Please design the front layer of a 13-key control panel for a wet laboratory. Fingers press it, and it must keep splashes off the switches behind.

It sits in a flat-floored recess; x, y in mm on that floor. The recess's corners are (-14.5, -122.5), (37.4, -122.5), (47.5, -24.9), (-14.6, 138.5) and (-42.5, 138.5), the last side bowing through (-19.5, 10). The third corner is rounded at about 30, the others at 3.5.

Switch buttons, 3.5 across, rise 0.9 above the floor through 7 mm holes and travel 0.25 at 1.6 N. Five lamp buttons are at x = -10, -6, -3, 0, 2 with y = 82, 62, 42, 22, 2. Eight lens buttons are at x = -1 and 19, y = -34, -54, -74, -94. Nine indicator lamps below must show through; they stand in 3.3 mm holes at (-33, 127), (-30, 114), (-21, 82), (-17, 62), (-14, 42), (-11, 22), (-9, 2), (-8.5, -94) and (11.5, -94). We need 1,500 yearly.

Splashes rule out any hole, so the layer is one closed film. Its flat parts are glued to the floor all round each key, or water would creep under the edge to the button holes; the narrowest strip, left of the lowest lens keys, is only 1.6 mm wide. PET takes repeated flexing and ethanol; 0.254 mm is a stock thickness. The lamps show through clear windows in the print.

The outline stays 0.5 mm inside the recess. Each key is embossed hot, 1.2 mm high with sides at 45 degrees, because a low slope stretches the film less than an upright wall. The underside of a key is therefore 1.2 mm above the floor and clears its button by 0.3 mm. A press moves 0.3 + 0.25 = 0.55 mm in all, and no switch is preloaded.

The lamp keys are 28 x 14 and the lens keys 18 x 12. Neighbours in the paired columns are 20 mm apart, which leaves 2 mm of flat film between keys. Each key's centre sits 2 mm to the left of its button. The outline is routed after embossing.

The model, in CadQuery:

```python
"""Keypad film."""

import cadquery as cq

FILM = 0.254
EMBOSS = 1.2
KEYPAD = [(-14, -122, 3), (37, -122, 3), (47, -25, 30), (-15, 138, 3), (-42, 138, 3), (-19, 10)]
LAMP_KEY = (28, 14)
LENS_KEY = (18, 12)
LAMP_KEYS = [(u, 82 - 20 * k) for k, u in enumerate((-12, -8, -5, -2, 0))]
LENS_KEYS = [(u, -34 - 20 * k) for k in range(4) for u in (-3, 17)]


def slab(points, height):
    """A plate through corners (x, y, radius); the last point is the middle of the closing arc."""
    *corners, middle = points
    start = corners[0][:2]
    plate = cq.Workplane("XY").moveTo(*start)
    for x, y, _ in corners[1:]:
        plate = plate.lineTo(x, y)
    plate = plate.threePointArc(middle, start).close().extrude(height)
    for x, y, r in corners:
        plate = plate.edges("|Z").edges(cq.selectors.NearestToPointSelector((x, y, height / 2))).fillet(r)
    return plate


def key_pads(inset):
    """The embossed keys; an inset of FILM gives their underside."""
    pads = cq.Workplane("XY")
    for (long, high), corner, places in ((LAMP_KEY, 4, LAMP_KEYS), (LENS_KEY, 5.5, LENS_KEYS)):
        keys = (
            cq.Sketch()
            .push(places)
            .rect(long - inset, high - inset)
            .reset()
            .vertices()
            .fillet(corner - inset / 2)
        )
        pads = pads.add(
            cq.Workplane("XY", origin=(0, 0, FILM - inset)).placeSketch(keys).extrude(EMBOSS, taper=45)
        )
    return pads.combine()


result = slab(KEYPAD, FILM).union(key_pads(0)).cut(key_pads(FILM))
```
